The thumb pushes this piece to throw the tip off a pipette. Measure from the handle's flat roof and the axis of a 2 mm steel rod, whose top stands 6.8 mm above the roof at rest. The rod must follow the button without slipping, and the button must stop the stroke on the roof after 5.5 mm.

Round the rod the roof has a well, 4 mm across and 7.6 mm deep, crossed by a slot 6.7 x 1.7 mm. The plunger's axis is 15.4 mm in front, inside a dome of up to 10.85 mm radius and 4.9 mm high that the button must pass. The finger hook's rim rises from 0.9 mm above the roof, beside the rod and 6.5 mm out, to 1.3 mm at 10.6 mm behind the rod. A soft pad goes on top, held by two 1.4 mm pegs with 2.1 mm barbs, 5.8 and 11 mm behind the rod. The push reaches 30 N; ethanol and 121 °C steam; 20,000 a year.

PP stands the steam and ethanol and lets a knurled rod press in without cracking. The hole is 1.92 mm across and 8.4 mm deep, closed at the top, so the thumb's push goes straight to the rod's end.

The thumb gets an oval paddle, 14.6 x 22.6 mm and 2 mm thick, set 4 mm behind the rod. Its front is cut to a 10.9 mm radius about the plunger, which lets it pass the dome. It tilts up 6° toward the back: flat, it would meet the hook 0.2 mm before the end of the stroke, and its rear barb 0.45 mm before. Nearer the rod the tilt gains too little, so the paddle's underside is also set 1.1 mm above the shoulder, measured at the rod's axis. With 0.8 mm it would end the stroke 0.88 mm above the roof where the hook's rim is 0.9 mm high, and the front barb, which stands 0.25 mm out of its pocket, would touch the rim too. The added 0.3 mm leaves 0.28 mm under the paddle and 0.26 mm under the barb, so that the shoulder lands first.

A turned paddle would hit the dome, so two ribs on the 3.7 mm stem, 6.4 mm across and 1.4 mm thick, run in the roof's slot. The shoulder above the stem lands on the roof after 5.5 mm. About 9 mm² of it bears, so 30 N gives 3 MPa.

Holes with wider pockets underneath take the pad's barbs.

The part in CadQuery (millimetres):

```python
"""Ejector button. The stem is pressed on to the rod's end and slides in the roof's well, keyed by two ribs; the shoulder over it ends the stroke.

The origin is on the rod's axis, 6.6 mm above the roof at rest; y runs toward the back. Sizes that end in _Z are heights above the handle's foot, which is 96.6 mm below the roof.
"""

from math import cos, degrees, hypot, pi, radians, sin, tan
import cadquery as cq

HANDLE_L = 95
CAP_ROOF = 1.6
EJECTOR_Y, EJECTOR_Z, EJECTOR_D, EJECTOR_TRAVEL, EJECTOR_L, STEM_R = 15.4, 3.6, 2, 5.5, 99.8, 1.85
STEM_RIB_SPAN, STEM_RIB_T = 6.4, 1.4  # two ribs on the button's stem keep the paddle from turning
PADDLE_Z, PADDLE_T, PADDLE_TILT = 103.2, 2, 6  # so high that the shoulder lands before the paddle or a barb meets the hook's rim
PAD_PEG_R = 0.7
PAD_BARB_R = 1.05
PAD_SEATS = [(0, y, y * tan(radians(PADDLE_TILT)) + 0.55) for y in (5.8, 11)]  # of the pad's barbs
PADDLE_W, PADDLE_L, PADDLE_Y = 14.6, 22.6, 4  # an oval, and its middle behind the rod
PADDLE_RELIEF = 10.9  # radius about the plunger
PADDLE_CORNER_R = 1


def paddle_corner():
    """The oval's angle where the right corner's arc begins, and the arc's start, middle and end."""
    a, b, r = PADDLE_W / 2, PADDLE_L / 2, PADDLE_CORNER_R
    low, high = -pi / 2, 0
    for _ in range(50):  # the arc's centre is r from both the oval and the relief
        t = (low + high) / 2
        nx, ny = cos(t) / a, sin(t) / b
        nx, ny = nx / hypot(nx, ny), ny / hypot(nx, ny)
        x, y = a * cos(t) - r * nx, PADDLE_Y + b * sin(t) - r * ny
        if hypot(x, y + EJECTOR_Y) < PADDLE_RELIEF + r:
            low = t
        else:
            high = t
    k = PADDLE_RELIEF / (PADDLE_RELIEF + r)
    start, end = (x + r * nx, y + r * ny), (x * k, (y + EJECTOR_Y) * k - EJECTOR_Y)
    mx, my = start[0] + end[0] - 2 * x, start[1] + end[1] - 2 * y
    middle = (x + r * mx / hypot(mx, my), y + r * my / hypot(mx, my))
    return degrees(t), start, middle, end


foot, rod_end = HANDLE_L - PADDLE_Z, EJECTOR_Z + EJECTOR_L - PADDLE_Z
shoulder, hole = foot + CAP_ROOF + EJECTOR_TRAVEL, EJECTOR_D / 2 - 0.04

angle, start, middle, end = paddle_corner()
outline = (
    cq.Workplane("XY")
    .transformed(rotate=(PADDLE_TILT, 0, 0))
    .moveTo(*start)
    .ellipseArc(PADDLE_W / 2, PADDLE_L / 2, angle, 90)
    .ellipseArc(PADDLE_W / 2, PADDLE_L / 2, 90, 180 - angle)
    .threePointArc((-middle[0], middle[1]), (-end[0], end[1]))
    .threePointArc((0, PADDLE_RELIEF - EJECTOR_Y), end)  # clear of the dome
    .threePointArc(middle, start)
    .close()
)
paddle = cq.Workplane(
    obj=cq.Solid.extrudeLinear(cq.Face.makeFromWires(outline.val()), cq.Vector(0, 0, PADDLE_T))
)
paddle = paddle.faces("%PLANE").edges().fillet(0.4)

stem = (
    cq.Workplane("XZ")
    .polyline([(0, foot), (STEM_R - 0.07, foot), (STEM_R, shoulder), (2.8, shoulder), (4.2, 0.6), (0, 0.6)])
    .close()
    .revolve(360, (0, 0), (0, 1))
)
ribs = cq.Workplane("XY").slot2D(STEM_RIB_SPAN, STEM_RIB_T).extrude(foot, taper=0.6)

button = paddle.union(stem).union(ribs)
button = button.cut(cq.Workplane("XY", origin=(0, 0, foot)).circle(hole).extrude(rod_end - foot))
for seat in PAD_SEATS:
    button = button.cut(cq.Workplane("XY", origin=seat).circle(PAD_PEG_R).extrude(PADDLE_T))
    button = button.cut(cq.Workplane("XY", origin=seat).circle(PAD_BARB_R + 0.1).extrude(-1))

result = button
```
